Please design the body of a wheel motor for an outdoor robot; we need 160 a year. Measure from its front face, which lies on a 14 mm module wall.

Behind that face come a 12 x 28 x 8 bearing (8 to 16 mm), then a bonded stator, 76 across, from 29 to 89, with windings 10 mm longer at each end. The air gap to the rotor is only 0.5 mm. A cap closes the body at 105. Two lead bushes need 11 mm holes 96 behind the face, at 30 and 150 degrees from the horizontal, in the upper half.

In front, the wall has a 50 mm hole and four M5 screws on a 72 circle, at 45 degrees to the vertical. Beyond the wall, the gear case has a 50 mm recess, 6 deep, in line with its pinion. A 30 mm coupling starts 7 mm ahead of the face.

The module's floor lies 45.5 below the axis, and 43 below it in the first 6 mm. Peak torque is 6.4 N m.

The 0.5 mm air gap decides the process. Stator bore and bearing seat must share one axis, so the housing is turned from 6061 with both cut in one chucking.

The outside is 88 mm. That leaves a 6 mm wall round the stator, enough for four M3 threads for the cap, and clears the floor by 1.5. The first 12 mm are reduced to 84, which clears the raised floor by 1.

An 18 mm long spigot passes through the 14 mm wall and enters the gear case by 4, so one diameter lines up motor and pinion. It is bored to 36 for the 30 mm coupling. A shoulder, 73 across, stops the stator at its place.

The four M5 threads are 10 deep. At peak torque each screw sees only 6.4 / (4 x 0.036) = 44 N sideways.

CAD program (OpenSCAD, mm):

```openscad
/* Motor housing. */

$fn = 192;
eps = 0.01;

PITCH = [[3, 0.5], [4, 0.7], [5, 0.8], [6, 1], [8, 1.25], [10, 1.5], [20, 1.5]];
TAP_DRILL = [[3, 2.5], [4, 3.3], [5, 4.2], [6, 5], [8, 6.8], [10, 8.5]];
LEAD_IN = 0.5;
PILOT_D = 50;
MOTOR_D = 88;
MOTOR_BACK = -105;
SPIGOT_L = 18;
MOTOR_NECK = [84, -12];  // clears the ledge in the module's floor: diameter, from
STATOR_D = 76;
STACK = [-89, -29];
MOTOR_SCREWS = ring_of(72, 4, 45);
CAP_SCREWS = ring_of((MOTOR_D + STATOR_D) / 2, 4, 0);
LEAD_ANGLES = [30, 150];
LEAD_Z = -96;
LEAD_HOLE = 11;

function polar(r, angle) = [r * cos(angle), r * sin(angle)];

function ring_of(d, count, start = 0) =
    [for (k = [0 : count - 1]) polar(d / 2, start + 360 * k / count)];

module rod(d, z0, z1, at = [[0, 0]]) {
    for (p = at)
        translate([p[0], p[1], min(z0, z1)])
            cylinder(d = d, h = abs(z1 - z0));
}

function drill_depth(d, depth) = depth + 2 * lookup(d, PITCH);

// Blind holes, threaded from the face z0 to z1.
module tapped(d, z0, z1, at) {
    way = z1 > z0 ? 1 : -1;
    rod(lookup(d, TAP_DRILL), z0 - way * eps, z0 + way * drill_depth(d, abs(z1 - z0)), at);
    rod(d, z0 - way * eps, z1, at);
}

// Revolves a closed profile of [diameter, z] about Z.
module turned(profile) {
    rotate_extrude()
        polygon([for (p = profile) [p[0] / 2, p[1]]]);
}

function lead_in(rise) = rise > 3.5 ? LEAD_IN : rise > 1.5 ? 0.3 : 0;

// The profile of a stepped shaft or bore, with a lead-in on every edge that stands out.
function stepped(steps, inside = false) =
    let (way = inside ? -1 : 1, n = len(steps))
    [for (k = [0 : n - 1])
        let (
            d = steps[k][0],
            z0 = steps[k][1],
            z1 = steps[k][2],
            before = k > 0 ? way * (d - steps[k - 1][0]) : 9,
            after = k + 1 < n ? way * (d - steps[k + 1][0]) : 9,
            first = lead_in(before),
            last = lead_in(after)
        )
        each concat(
            first > 0 ? [[d - 2 * way * first, z0], [d, z0 + first]] : [[d, z0]],
            last > 0 ? [[d, z1 - last], [d - 2 * way * last, z1]] : [[d, z1]]
        )
    ];

function reversed(points) = [for (k = [len(points) - 1 : -1 : 0]) points[k]];

module sleeve(outside, inside) {
    turned(concat(stepped(outside), reversed(stepped(inside, true))));
}

HOUSING_OUTSIDE = [
    [MOTOR_D, MOTOR_BACK, MOTOR_NECK[1]],
    [MOTOR_NECK[0], MOTOR_NECK[1], 0],
    [PILOT_D - 0.03, 0, SPIGOT_L]
];
HOUSING_INSIDE = [
    [STATOR_D, MOTOR_BACK, STACK[1]],
    [STATOR_D - 3, STACK[1], -16],
    [28, -16, -8],
    [22, -8, 3],
    [36, 3, SPIGOT_L]
];

module housing() {
    difference() {
        sleeve(HOUSING_OUTSIDE, HOUSING_INSIDE);
        tapped(5, 0, -10, MOTOR_SCREWS);
        tapped(3, MOTOR_BACK, MOTOR_BACK + 8, CAP_SCREWS);
        for (a = LEAD_ANGLES)
            rotate([0, 0, a])
                translate([MOTOR_D / 2, 0, LEAD_Z])
                    rotate([0, 90, 0])
                        rod(LEAD_HOLE, -10, 1);
    }
}

housing();
```
